This flat panel closes the underside of a cargo drone's front frame, 40 mm below the main deck, so that the two work as a box. Datum: the centre line at the rotors' middle, x toward the nose. All screws are M3, all dowels 3 mm, and all repeat at both sides (±y):

- hinge blocks: screws (118, 62), (131, 62), (128, 53); dowels (111, 60), (138, 62)
- nose bar: screw (157, 43); dowel (157, 18)
- stringers: screws at x 55, 73, 91, y 62.5
- bulkhead: screw (44, 7)

Side plates stand at y ±69, and the nose bar's front face at x = 164. Each arm puts up to 600 N into the panel, in its plane, through its hinge block. Cooling air from below must reach two speed controllers around x = 87. Dry, dusty air; 200 a year.

The load lies in the plane of the panel, so flat sheet suits it. I take 2 mm phenolic laminate: light, much cheaper than carbon sheet, and routed to shape without tooling.

Screws in clearance holes would slip before they shared 600 N, so the dowels must carry it. Two at each hinge block take 300 N each on 3 x 2 mm, or 50 MPa in bearing. Their holes are therefore 3.0 mm, while the screws get 3.4 mm.

The panel runs from x = 38, just behind the bulkhead's screws, to 164. It is 138 mm wide, to meet the side plates, and its front corners taper to 104 mm at the nose.

One window, 52 long and 60 wide, lets the air up. It lies on the centre line between x = 96 and 148, away from the hinge blocks, and leaves at least 35 mm of sheet along each side. Its corners have a 10 mm radius, so that a crack has no sharp place to start.

CAD program (build123d, mm):

```python
"""Lower deck."""

from functools import cache
from build123d import *

CLEAR = {2.5: 2.9, 3: 3.4, 4: 4.5}  # ISO 273 medium
CLINCH_D = 4.2  # hole for an M3 press nut: self-clinching in metal, broaching in laminate
CENTRE_X = 29  # middle of the four rotors
DECK_Z, DECK_T = 397, 2
DECK_TOP = DECK_Z + DECK_T
BODY_Y = 69  # half the width between the side plates
BLOCK_H = 40
END_X = 164
DECK_CORNER = [(138, BODY_Y, 8), (152, 64, 10), (END_X, 52, 3)]
BLOCK_DECK_HOLES, BLOCK_DOWELS = [(118, 62), (131, 62), (128, 53)], [(111, 60), (138, 62)]
DOWEL_D = 3
BAR_HOLES, BAR_DOWELS = [(157, -43), (157, 43)], [(157, -18), (157, 18)]  # close to the hinge blocks, whose shear the bar carries across
BULKHEAD_X = -15
BULKHEAD_SCREW_Y = 7
STRINGER_HOLES = (-18, 0, 18)
STRINGER_SCREW_Y = 62.5
STRINGERS = [(-44, DECK_Z - BLOCK_H, 1), (-44, DECK_Z, -1), (47, DECK_TOP, 1), (85, DECK_TOP + BLOCK_H, -1)]  # x, the deck's face, the way it looks
LOWER_DECK_END, LOWER_DECK_WINDOW = 38, (52, 60, 10, 122)
CROSS_BAR_DECK_Y = 56
DECK_BAR_X = 80
CUT = Mode.SUBTRACT


def shape(corners):
    """A face through corners (x, y) or (x, y, radius)."""
    if sum(a[0] * b[1] - b[0] * a[1] for a, b in zip(corners, [*corners[1:], corners[0]])) < 0:
        corners = corners[::-1]
    with BuildSketch() as sketch:
        Polygon(*[c[:2] for c in corners], align=None)
        for x, y, r in (c for c in corners if len(c) > 2):
            fillet(sketch.vertices().sort_by_distance((x, y, 0))[0], r)
    return sketch.sketch


def both_sides(half, axis=0):
    """Corners, followed by their mirror images in that coordinate."""
    return [*half, *[tuple(-v if i == axis else v for i, v in enumerate(c)) for c in reversed(half)]]


def prism(plane, outline, start, end, mode=Mode.ADD):
    """Extrudes an outline that lies in the plane from start to end along its normal."""
    face = shape(outline) if isinstance(outline, list) else outline
    extrude(plane.offset(start) * face, amount=end - start, dir=plane.z_dir, mode=mode)


def pad(w, h, r, x=0, y=0):
    return shape([(x + i * w / 2, y + j * h / 2, r) for i, j in ((-1, -1), (1, -1), (1, 1), (-1, 1))])


def rods(points, way, d, length, mode=Mode.ADD):
    """Cylinders that start at the points and run that way."""
    add([Solid.make_cylinder(d / 2, length, Plane(p, z_dir=way)) for p in points], mode=mode)


def holes(points, way, d, depth):
    rods(points, way, d, depth, CUT)


def at_height(points, z):
    return [(x, y, z) for x, y in points]


def flat_plate(outline, thickness, bores=(), windows=()):
    """A routed sheet: bores are (points, diameter), windows are faces."""
    with BuildPart() as plate:
        prism(Plane.XY, outline, 0, thickness)
        for points, d in bores:
            holes(at_height(points, 0), (0, 0, 1), d, thickness)
        for window in windows:
            prism(Plane.XY, window, 0, thickness, CUT)
    return plate.part


END_HOLES = [*BLOCK_DECK_HOLES, *[(x, -y) for x, y in BLOCK_DECK_HOLES], *BAR_HOLES]
END_DOWELS = [*BLOCK_DOWELS, *[(x, -y) for x, y in BLOCK_DOWELS], *BAR_DOWELS]
BAR_SCREWS, BULKHEAD_SCREWS, BULKHEAD_TOP_SCREWS = ([(x, -y), (x, y)] for x, y in ((DECK_BAR_X, CROSS_BAR_DECK_Y), (BULKHEAD_X, CROSS_BAR_DECK_Y), (BULKHEAD_X, BULKHEAD_SCREW_Y)))
STRINGER_SCREWS = [[(x + dx, j * STRINGER_SCREW_Y) for j in (-1, 1) for dx in STRINGER_HOLES] for x, *_ in STRINGERS]


def outer_deck(way, end, screws, windows, nuts=()):
    """Measured outward from the middle, toward the nose (-1) or the tail (1)."""
    screws, nuts = ([(way * (x - CENTRE_X), y) for x, y in points] for points in (screws + BULKHEAD_TOP_SCREWS, nuts))
    bores = [(END_HOLES + screws, CLEAR[3]), (END_DOWELS, DOWEL_D), *[([nut], CLINCH_D) for nut in nuts]]
    return flat_plate(both_sides([*end, *DECK_CORNER], 1), DECK_T, bores, [pad(*window) for window in windows])


@cache
def make_lower_deck():
    return outer_deck(-1, [(LOWER_DECK_END, BODY_Y, 3)], STRINGER_SCREWS[0], [LOWER_DECK_WINDOW])


result = make_lower_deck()
```
